- Hangs a robot's base plate from the customer's frame; three share the load.
- Datum: the plate's top face and the hole's axis.
- Below: a stainless plate 8 mm thick with a 25 mm hole. The edge of a 10 mm bracket crosses the hole directly under the plate.
- Above: a flat frame face with one M16 screw from above. The frame must stay at least 10 mm clear of the plate, so that a hose reaches between them.
- The three upper faces must end in one plane, although the plate warps when the base is welded.
- Load: about 1 kN up or down, from 90 kg of robot and payload and from its acceleration.
- Wet daily, neutral cleaner.
- Quantity: 360 a year.

A round piece with a thread is a turning job, from 304 bar so that it welds to the stainless plate.

The spigot is 24.5 mm across, which leaves 0.5 mm of play in the hole for the jig to place it. It is 6 mm deep and so ends 2 mm above the plate's underside, clear of the bracket that crosses there.

Above the plate stands a 36 mm body, 15 mm high, on a 39 mm foot. The height keeps the frame well clear for washing, and the solid top can be faced after welding to bring all three into one plane.

The M16 thread runs right through, 21 mm or 1.3 diameters, far more than 1 kN needs. The frame's screw must reach 16 to 21 mm into the boss and no further: the bracket crosses 2 mm below the thread's end, and a screw that jams on it feels tight while the frame is still loose. The outer top edge is rounded to 4 mm, which leaves a flat bearing ring 28 mm across.

The model, in OpenSCAD:

```openscad
// Mounting boss. Tapped M16 for the frame of the cell.

$fn = 96;

LEAD = 0.5;  // lead-in chamfer
CUT_GAP = 0.5;
BOSS_D = 36;
BOSS_H = 15;
BOSS_HOLE = 25;

BORE_R = 8;
FLANGE = 1.5;
ROUND = 4;

r = BOSS_D / 2;
spigot = (BOSS_HOLE - CUT_GAP) / 2;

// Points of an arc around c, from angle a0 to a1
function arc(c, radius, a0, a1, steps = $fn / 4) =
    [for (i = [0:steps])
        let (a = a0 + (a1 - a0) * i / steps)
        c + radius * [cos(a), sin(a)]];

rotate_extrude()
    polygon(concat(
        [
            [BORE_R, -6],
            [spigot - LEAD, -6],
            [spigot, -6 + LEAD],
            [spigot, 0],
            [r + FLANGE, 0],
            [r + FLANGE, 2],
            [r, 2 + FLANGE]
        ],
        arc([r - ROUND, BOSS_H - ROUND], ROUND, 0, 90),
        [[BORE_R, BOSS_H]]
    ));
```
